A toy robot needs a decorative panel across the front of its waist, through which its infrared receiver looks out. Measured from the receiver's axis at the middle, the waist's surface curves back to either side over a half width of 26.7 mm and has two 2.5 mm holes right through its 1.4 mm wall, 14.5 mm out and 0.2 mm down, one of them stretched 0.6 mm sideways; the receiver's lens is a 4 mm dome whose base lies 1.2 mm behind that surface. The chest's edge dips to 5.4 mm above the axis in the middle, where a raised yoke hangs over the waist, rises to 7.4 mm about 8 mm out, then falls to 4.3 mm at 23 mm out, while the apron's edge lies 3.8 mm below in the middle and the belt's about 7 mm below beside it, rising to 3.2 mm at 21 mm out; 200,000 are needed a year, for indoor use with no load but fingers.

The panel has to follow a curved waist, fill the gap between chest and belt, and leave the receiver a clear view. Moulded ABS gives the shape in one shot and takes a silver spray.

The plate is 1.2 mm thick and lies 0.1 mm off the waist, so small errors in either curve don't make it rock. Its outline keeps a narrow gap to the edges around it. Two pegs, 2.4 mm thick and 4 mm long, enter the holes; the stretched hole takes up any difference in shrinkage over their 29 mm spacing. With 0.1 mm of play the pegs only place the panel; glue on them and on the plate's back holds it.

The eye is 3.7 mm across at the level of the dome's base and widens outward by 1° a side. Where the dome passes the plate's back it is only about 3 mm across, so it goes in freely. Its tip stays 0.5 mm behind the face, safe from scratches. The decorative grooves are 0.35 mm deep and leave 0.85 mm of wall.

The model, in CadQuery:

```python
"""Waist panel. The infrared receiver's lens sits in the eye in its middle.

X runs across, Y up and Z forward; the receiver's axis lies at X = 0, Y = 124.2.
The seam is the plane Z = 0, where the torso's halves meet, 17.1 behind the waist's surface at that axis."""

import math
from itertools import pairwise
import cadquery as cq


def flipped(outline):
    return [(-x, y) for x, y in outline[::-1]]


def both(*half):
    """A symmetric outline from its right half."""
    return [*half, *flipped([p for p in half if p[0]])]


def pair(*outline):
    return [list(outline), flipped(outline)]


DRAFT = 1
LEAN = 1.5
PIN_DRAFT = 0.6
FINE = 0.05
PLAY = 0.1
LINE_DEEP = 0.35
TRIM = 1.3
PEG = 2.4
PEG_LONG = 4
WAIST = ((109, 25, 16), (120, 26.6, 17), (136, 26.9, 17.3))  # level ribs: y, half width, height
FULL = 0.64  # 0.55 is a quarter ellipse, 0.9 nearly square
PANEL_EDGE = both((0, 120.9), (10.3, 120.4), (11.6, 117.8), (18.4, 118), (20.4, 121.6), (23.7, 122), (23.8, 128), (15, 129.3), (8.3, 131.2), (4.2, 129.8), (0, 129.3))
PANEL_LINES = pair((6.5, 119.5), (7.1, 119.5), (7.2, 121.9), (10.8, 123.2), (11, 128.6), (7, 131.8), (6.6, 131.3), (10.4, 128.3), (10.2, 123.6), (6.6, 122.3))
PANEL_PEGS, EYE_Z, EYE = [(-14.5, 124), (14.5, 124)], 124.2, 3.7
RECEIVER_SEAT = 15.9


def slope(angle):
    return math.tan(math.radians(angle))


def course(ribs):
    """Ribs at fine, even steps on curves that never overshoot the given ones."""
    steps = [math.dist(p[:2], q[:2]) for p, q in pairwise(ribs)]
    rates = [[(v - u) / h for u, v in zip(p, q)] for (p, q), h in zip(pairwise(ribs), steps)]
    slopes = [rates[0], *([2 * u * v / (u + v) if u * v > 0 else 0 for u, v in zip(p, q)] for p, q in pairwise(rates)), rates[-1]]
    fine = []
    for k, h in enumerate(steps):
        for t in (n / round(h / FINE) for n in range(round(h / FINE))):
            fine.append([(1 + 2 * t) * (1 - t) ** 2 * a + t * (1 - t) ** 2 * h * p + t * t * (3 - 2 * t) * b + t * t * (t - 1) * h * q for a, b, p, q in zip(*ribs[k:k + 2], *slopes[k:k + 2])])
    return [*fine, ribs[-1]]


def rolled(grow, rail):
    """Where a ball of that radius stops, outside a rail of (outward, aside) points."""
    return max(out + math.sqrt(max(grow ** 2 - aside ** 2, 0)) for out, aside in rail if abs(aside) <= grow + 0.0001)


def body(grow=0, sunk=0.2):
    """The waist's front half, lofted through its ribs and grown all round. It starts that far below the seam."""
    fine, reach, sections = course(WAIST), round(12 * grow / FINE), []
    for place in (-math.cos(math.pi * n / 6) for n in range(7)):
        k = round((len(fine) - 1) * (place + 1) / 2)
        y, near = fine[k][0], fine[max(k - reach, 0):k + reach + 1]
        half = rolled(grow, [(other[1], other[0] - y) for other in near])
        high = rolled(grow, [(other[2], other[0] - y) for other in near])
        rise = FULL * (high + sunk)
        poles = [(half, -sunk), (half - slope(LEAN) * rise, rise - sunk), (FULL * half, high), (0, high)]
        left, right = (
            [cq.Vector(way * x, y + grow * place ** 5 - slope(LEAN) * place * h, h) for x, h in poles]
            for way in (-1, 1)
        )
        sections.append(cq.Wire.assembleEdges([
            cq.Edge.makeBezier(left),
            cq.Edge.makeBezier(right[::-1]),
            cq.Edge.makeLine(right[0], left[0]),
        ]))
    return cq.Solid.makeLoft(sections)


def height(shape, x, y):
    """How far a shape stands from the seam at that place."""
    inside = cq.Edge.makeLine(cq.Vector(x, y, 0), cq.Vector(x, y, 46)).intersect(shape)
    return max(v.Z for v in inside.Vertices())


def ring(outline, draft, level, z):
    """The points at z of an outline that is true at level and narrows by the draft, or widens if that is negative."""
    points = [cq.Vector(x, y, z) for x, y in outline]
    normals = [cq.Vector(q.y - p.y, p.x - q.x, 0).normalized() for p, q in pairwise([*points, points[0]])]
    offset = -slope(draft) * (z - level)
    return [p + (m + n) * (offset / (1 + m.dot(n))) for p, m, n in zip(points, [normals[-1], *normals], normals)]


def edge_wire(level, z):
    """The panel's edge at z, with two curves in the middle of its top."""
    spots = ring(PANEL_EDGE, 0.7, level, z)
    return cq.Wire.assembleEdges([
        *(cq.Edge.makeLine(p, q) for p, q in pairwise(spots[:9])),
        cq.Edge.makeSpline(spots[8:11]),
        cq.Edge.makeSpline(spots[10:13]),
        *(cq.Edge.makeLine(p, q) for p, q in pairwise([*spots[12:], spots[0]])),
    ])


def line_prism(outline):
    """A flat-sided prism that widens toward the front."""
    under, over = (ring(outline, -PIN_DRAFT, 16, z) for z in (10, 46))
    sides = [(under[k - 1], under[k], over[k], over[k - 1]) for k in range(len(outline))]
    faces = [cq.Face.makeFromWires(cq.Wire.makePolygon(spots, close=True)) for spots in (under, over, *sides)]
    return cq.Workplane(obj=cq.Solid.makeSolid(cq.Shell.makeShell(faces)))


waist = body()

# The tool that leaves the panel its back, with its pegs
tip = height(waist, *PANEL_PEGS[1]) - PEG_LONG
pegs = (
    cq.Workplane("XY", origin=(0, 0, tip))
    .pushPoints(PANEL_PEGS)
    .circle(PEG / 2)
    .extrude(3 * PEG_LONG)
    .faces("<Z")
    .edges()
    .chamfer(0.3)
)
backing = cq.Workplane(obj=body(PLAY, 0.3)).cut(pegs)

# A plate that follows the waist
level = sum(height(waist, *p) for p in PANEL_EDGE) / len(PANEL_EDGE)
edge = cq.Solid.makeLoft([edge_wire(level, -4), edge_wire(level, 46)], True)
panel = cq.Workplane(obj=body(TRIM)).intersect(cq.Workplane(obj=edge)).cut(backing)

line_floor = cq.Workplane(obj=body(TRIM - LINE_DEEP, 2.2))
for line in PANEL_LINES:
    panel = panel.cut(line_prism(line).cut(line_floor))

eye_long = 46 - RECEIVER_SEAT
eye = cq.Solid.makeCone(EYE / 2, EYE / 2 + eye_long * slope(DRAFT), eye_long, cq.Vector(0, EYE_Z, RECEIVER_SEAT))
result = panel.cut(cq.Workplane(obj=eye))
```
